We need the upright shaft that turns a soldering iron under a small motor. Datum: underside of the housing that the motor stands on, z up.

Two 12 x 21 x 5 bearings sit at z -24 to -19 and -4 to 1, with a 15 mm spacer between their inner rings, which are 14.9 mm across outside. Below, a hub with a 12 mm bore reaches from z -24 to -45. Its upper face bears on the lower inner ring, and a set screw at z -34 comes from the -x side. A screw and washer from below must draw hub, rings and spacer together against the shaft. Above, a coupling with a 6 mm bore starts at z 4; the motor's own shaft ends at z 12.

Peak torque is 0.45 N m, reversing. Flux fumes rise past it. The iron must run true. 300 a year.

Running true means that bearings and hub share one axis, so this is a turned shaft with ground seats. Free-cutting 303 stainless machines well and stands the flux fumes.

The bearing seat is 12 mm. Below z -23.5 the shaft is 0.02 mm thinner, so it enters the bearings freely and the hub slides on. A collar, 14.8 mm across, starts at z 1 and stays just inside the inner ring's edge, so it never touches the outer ring. In a plain corner between seat and collar a grinding wheel leaves a radius, and the ring, whose own corner may be rounded by as little as 0.3 mm, could ride up on it. So the seat ends in a relief groove, 1 mm wide and 0.2 mm deep. That leaves 4 mm of seat under the upper ring, which sits flat on the collar. An M5 thread, 10 mm deep in the lower end, draws the stack against it. The shaft ends 0.5 mm inside the hub, so the washer presses on the hub and not on the shaft.

The 6 mm stub ends at z 11, 1 mm short of the motor's shaft. There 0.45 N m gives 16 x 450 / (π x 6³) = 11 MPa. A flat, 0.7 mm deep and 8 long, receives the set screw and keeps its burr off the seat.

The model, in FreeCAD:

```python
"""R shaft. The screw in its end clamps both inner rings and the spacer between collar and hub; the balls are loaded only by a spring washer on the upper bearing's outer ring"""

import math
import FreeCAD as App
import Part
from FreeCAD import Vector

DOWN = Vector(0, 0, -1)


def pm(half, middle=0):
    """Two places, one each side of a middle."""
    return middle - half, middle + half


PITCH = {2.5: 0.45, 3: 0.5, 4: 0.7, 5: 0.8, 6: 1, 8: 1.25}
LEAD_IN = 0.3
R_H = 36
R_SHAFT_D = 12
R_BEARING_W = 5
R_SPACER_L = 15
R_SEAT = 1
R_FOOT = R_SEAT - 2 * R_BEARING_W - R_SPACER_L
MOTOR_SHAFT_L = 24
COUPLING_Z = 4
R_END_D, R_STUB_D, R_COLLAR_D, R_CHAMFER, R_STEP, R_STUB_TOP = R_SHAFT_D - 0.02, 5.98, 14.8, 0.5, COUPLING_Z - LEAD_IN, R_H - MOTOR_SHAFT_L - 1
R_RELIEF_W, R_RELIEF_DEPTH = 1, 0.2  # the grinding wheel runs out here, so that the ring sits flat on the collar
R_SHAFT_FLAT = R_SHAFT_D / 2 - 0.7
R_FLAT_L = 8
R_THREAD = 10
HUB_LOW = -45
HUB_SET_Z = -34
R_SHAFT_LOW = HUB_LOW + 0.5


def block(x, y, z):
    """A box between pairs of coordinates."""
    return Part.makeBox(*(abs(b - a) for a, b in (x, y, z)), Vector(min(x), min(y), min(z)))


def drill(point, way, d, depth):
    return Part.makeCylinder(d / 2, depth, point, -way)


def cone(point, way, d, below=0, angle=90):
    """A countersink or a drill's point, d across where it starts."""
    depth = d / 2 / math.tan(math.radians(angle / 2))
    return Part.makeCone(d / 2, 0, depth, point - way * below, -way)


def tap(shape, point, way, size, depth):
    """A blind thread, with the tap drill's hole running on beyond it."""
    core, deeper = round(size - PITCH[size], 2), depth + 2 * PITCH[size]
    shape = shape.cut(drill(point, way, size, depth))
    shape = shape.cut(drill(point, way, core, deeper))
    return shape.cut(cone(point, way, core, deeper, 140))


def turned(*profile):
    """Revolves (radius, z) corners about Z."""
    corners = [Vector(x, 0, z) for x, z in profile]
    face = Part.Face(Part.makePolygon(corners + corners[:1]))
    return face.revolve(Vector(0, 0, 0), Vector(0, 0, 1), 360)


r, end, collar, stub = (d / 2 for d in (R_SHAFT_D, R_END_D, R_COLLAR_D, R_STUB_D))
part = turned((0, R_SHAFT_LOW), (end - R_CHAMFER, R_SHAFT_LOW), (end, R_SHAFT_LOW + R_CHAMFER), (end, R_FOOT + R_CHAMFER), (r, R_FOOT + R_CHAMFER), (r, R_SEAT - R_RELIEF_W),
              (r - R_RELIEF_DEPTH, R_SEAT - R_RELIEF_W), (r - R_RELIEF_DEPTH, R_SEAT), (collar, R_SEAT),
              (collar, R_STEP), (stub, R_STEP), (stub, R_STUB_TOP - R_CHAMFER), (stub - R_CHAMFER, R_STUB_TOP), (0, R_STUB_TOP))
part = tap(part, Vector(0, 0, R_SHAFT_LOW), DOWN, 5, R_THREAD)
part = part.cut(block((-r, -R_SHAFT_FLAT), pm(r), pm(R_FLAT_L / 2, HUB_SET_Z)))

result = part
Part.show(result)
```
